- Four of these clamp an aluminium motor body from end to end: 12,000 a year.
- Datum: the seat under the head.
- The hole is 6.6 wide at the seat and widens to 7 or more further on. The head's recess is 10.8 wide at the seat and 9 deep.
- The mating M6 thread runs from 163 to 176 and opens into a 14 mm recess. That recess ends at the machine's mounting face, at 182, which nothing may touch.
- Clamp force: 4 kN cold. The body warms by 70 K and stretches the bolt.
- It is tightened from the head end with the recess around it. Coolant mist can reach the thread end.

At 12,000 a year I head the bolt cold from 23MnB4 wire and roll the thread, then harden it to class 8.8 and plate it with zinc.

The bolt is 180 mm long, so its tip passes right through the mating thread and stops 2 mm short of the mounting face. Its 22 mm of thread fills all 13 mm of the hole.

The shank stays at the 5.35 mm wire size on which the thread is rolled. That also makes it springier. When warm, the aluminium outgrows it by 11e-6 x 163 x 70 = 0.126 mm, which adds about 3.5 kN at 28 kN/mm. The total of 7.5 kN is 373 MPa in the thread, below the 580 MPa proof stress.

A 10 x 6 mm head with a 5 mm hexagon socket fits the recess, where no spanner would.

The part in build123d (millimetres):

```python
"""Tie bolt. Its shank is the wire on which the thread is rolled; the head is that of ISO 4762. Tightened to 4 kN, which the warm housing raises to 7.5."""

from build123d import *

TIE_POINT = 0.7
TIE_M, TIE_L, TIE_THREAD, TIE_SHANK, TIE_HEAD, TIE_SOCKET = 6, 180, 22, 5.35, (10, 6), (5, 3.3)


def outline(points, plane=Plane.XY):
    """A polygon; a third number rounds that corner."""
    with BuildSketch() as sketch:
        Polygon(*[p[:2] for p in points], align=None)
        for x, y, radius in (p for p in points if len(p) == 3):
            fillet(sketch.vertices().sort_by_distance((x, y, 0))[0], radius)
    face = sketch.face()
    return plane * (face if face.normal_at().Z > 0 else -face)


def profile(points):
    """Half a section, as (radius, z), to be revolved about z."""
    return outline(points, Plane.XZ)


TIE_HEAD_LINE = [(TIE_SHANK / 2, 0), (TIE_HEAD[0] / 2, 0), (TIE_HEAD[0] / 2, TIE_HEAD[1] - 0.5), (TIE_HEAD[0] / 2 - 0.5, TIE_HEAD[1]), (0, TIE_HEAD[1])]

with BuildPart() as bolt:
    revolve(profile([(0, -TIE_L), (TIE_M / 2 - TIE_POINT, -TIE_L), (TIE_M / 2, TIE_POINT - TIE_L), (TIE_M / 2, TIE_THREAD - TIE_L), (TIE_SHANK / 2, TIE_THREAD - TIE_L), *TIE_HEAD_LINE]), Axis.Z)
    with BuildSketch(Plane.XY.offset(TIE_HEAD[1])):
        RegularPolygon(TIE_SOCKET[0] / 2, 6, major_radius=False)
    extrude(amount=-TIE_SOCKET[1], mode=Mode.SUBTRACT)

result = bolt.part
```
